- Holds a floating brake caliper at the rim of a disc on a load arm's elbow.
- Datum: the disc's rim at mid-thickness; x outward, z down, mm. The disc is 420 across and 6 thick.
- The caliper's flat flank lies in a plane parallel to x and z; the bracket stands beside it, 0.2 clear.
- The caliper is guided by a block 18 (x) by 46 (z), corners 4, centred at x 24, z 12 at rest. It needs 3 of travel toward +z and 0.2 of side play. A spring between block and bracket pushes it back. The block's flange, 30 by 54 and 5 thick, runs on the bracket's far face and holds the caliper to it, with 0.2 of play across the plate.
- Support: a steel plate's top face at z 65, from x -106 inward. A round housing beyond it begins at x -148 in the bracket's plane.
- Hardware under the disc reaches z 14 as far out as x -80.
- The arm sweeps past at z -22.
- Load: 1680 N of pad friction at x -17, square to the caliper's flank, either way.
- 40 a year.

The friction pushes square to the caliper's flank, so a plate standing beside it is bent across its thickness. That decides the 15 mm. From the pads to the support's edge is 89 mm, and the limb is 37 high: 1680 x 89 over 37 x 15² / 6 gives 108 MPa in bending. The limb is twisted too, but S355 has room for both.

The plate is an L. Its limb runs from z 28 to 65, well under the disc's hardware, and stands on the support for 36 mm of weld, from x -106 to -142. It stops 6 short of the housing. The upright part rises outside the rim to z -19, 3 below the passing arm.

The guide slot is 18.2 by 49: the block's length plus its 3 of travel. About 11 of plate stay on either side and 8 at the end.

Laser cutting makes the outline from 18 plate, with the slot 1 small on every side. In plate this thick the cut can stray by more than the slot's 0.2 of play, so the slot is milled to size. Rolled 15 plate can be over by more than the 0.2 that the block's flange leaves, and would jam the caliper, so both faces are milled to 15. The bracket is painted with the weldment, but its slot and faces are masked so that the block slides on bare steel.

The part in CadQuery (millimetres):

```python
"""Elbow brake bracket, drawn flat: x is the brief's x, y is the brief's z (down), and z runs through the plate toward the caliper, from 0 at the far face."""

import cadquery as cq

DISC_T = 6
ELBOW_DISC = (420, 200)
CALIPER_X = (-52, 42)
CALIPER_Z = (-19, 32)
THROAT_X = 4
FLOAT_X, FLOAT_Z, FLOAT_W, FLOAT_L, FLOAT_PLAY, FLOAT_ROOM = 24, 12, 18, 46, 0.2, 3  # the slot's room is the pad's gap and 2 of wear
BRACKET_T = 15
COLLAR_ZS, COLLAR_T = (-55, 33), 10
ELBOW_DISC_Z = 105


def outline(*points, thickness):
    """A polygon plate; a point's third number rounds that corner."""
    plate = cq.Workplane("XY").polyline([p[:2] for p in points]).close().extrude(thickness)
    for p in points:
        if len(p) > 2:
            corner = cq.selectors.NearestToPointSelector((*p[:2], thickness / 2))
            plate = plate.edges("|Z").edges(corner).fillet(p[2])
    return plate


def float_slot():
    return (
        cq.Workplane("XY", origin=(FLOAT_X, FLOAT_Z + FLOAT_ROOM / 2, 0))
        .rect(FLOAT_W + FLOAT_PLAY, FLOAT_L + FLOAT_ROOM)
        .extrude(BRACKET_T)
        .edges("|Z")
        .fillet(3.5)
    )


def caliper_bracket(knee, *foot):
    back = CALIPER_X[1] + 2
    plate = outline(
        (THROAT_X, CALIPER_Z[0], 3), (back, CALIPER_Z[0], 3), (back, knee, 10), *foot, thickness=BRACKET_T
    )
    return plate.cut(float_slot())


collar, root = ELBOW_DISC_Z + DISC_T / 2 - COLLAR_ZS[1] - COLLAR_T, 68 - ELBOW_DISC[0] / 2

result = caliper_bracket(46, (15, collar, 10), (root, collar), (root, 28), (THROAT_X, 28, 5))
```
